Axle drives leave our works dry and may lie in a store for months. One opening is the bore of a machined aluminium spigot: 34 mm across, straight and 29 mm deep, with a flat end face that reaches out to 42 mm. An O-ring is already fitted round the outside of the spigot and must be left alone. A bearing and the differential's hub begin 33 mm inside the end face.

Close this bore against dirt and damp. The closure is pushed in by hand, must stay put in transport and is pulled out at the car without tools, then thrown away. It must not scratch the bore or leave crumbs, and it should be easy to see, so that nobody forgets it. Quantity: 20,000 a year.

A soft plastic cup that wedges in the bore and has a pull tab does all this in one piece. LDPE gives way to the bore's tolerance, can't scratch aluminium and doesn't crumble. Injection moulding suits the number, and a bright red is moulded in so that the plug is noticed.

The cup tapers by 1.5 degrees a side, from 34.4 mm under the rim to about 33.4 mm at its foot. It enters freely and tightens over the last part of the push. The same taper frees it from the mould.

It reaches 20 mm in, enough to stay straight and 13 mm short of the hub. A 38 mm rim stops it on the end face and stays clear of the O-ring outside. The wall is 1.3 mm nearly throughout, so it cools evenly and flexes when pulled. The cup is open outward, but that gives fingers no sure hold: its inside is smooth and narrows inward, and the rim lies flat on the end face, 2 mm short of its edge all round. To come out without tools, the plug therefore has a tab on one side of the rim, 15 mm wide, 1.3 mm thick and level with the rim, that reaches 35 mm from the plug's axis. It stands 14 mm past the end face's edge, where a finger can get behind it, and lifts away from the O-ring.

The model, in FreeCAD:

```python
"""Spigot plug."""

from math import radians, tan

import FreeCAD as App
import Part
from FreeCAD import Vector

SPIGOT_BORE = 34
CAP_WALL = 1.3
TAB_REACH, TAB_W = 35, 15  # the reach is from the plug's axis


def plug(bore, rim, deep, wall):
    """A shipping plug, whose taper wedges in the mouth of its bore until it is pulled out at the car."""
    r = bore / 2 + 0.2
    foot = r - deep * tan(radians(1.5))
    section = [
        Vector(0, 0, -deep),
        Vector(foot, 0, -deep),
        Vector(r, 0, 0),
        Vector(rim / 2, 0, 0),
        Vector(rim / 2, 0, wall),
        Vector(r - wall, 0, wall),
        Vector(foot - wall, 0, wall - deep),
        Vector(0, 0, wall - deep),
    ]
    profile = Part.Face(Part.makePolygon(section + section[:1]))
    body = profile.revolve(Vector(0, 0, 0), Vector(0, 0, 1), 360)

    edges = sorted(body.Edges, key=lambda e: e.CenterOfMass.z)
    body = body.makeFillet(0.3, [edges[1]])  # inside corner of the floor
    edges = sorted(body.Edges, key=lambda e: e.CenterOfMass.z)
    return body.makeFillet(wall + 0.3, [edges[0]])  # outside corner of the foot


# The pull tab starts within the rim and stands past the spigot's end face, where a finger gets behind it.
tab = Part.makeBox(
    TAB_REACH - SPIGOT_BORE / 2, TAB_W, CAP_WALL, Vector(SPIGOT_BORE / 2, -TAB_W / 2, 0)
)
result = plug(SPIGOT_BORE, 38, 20, CAP_WALL).fuse(tab).removeSplitter()
Part.show(result)
```
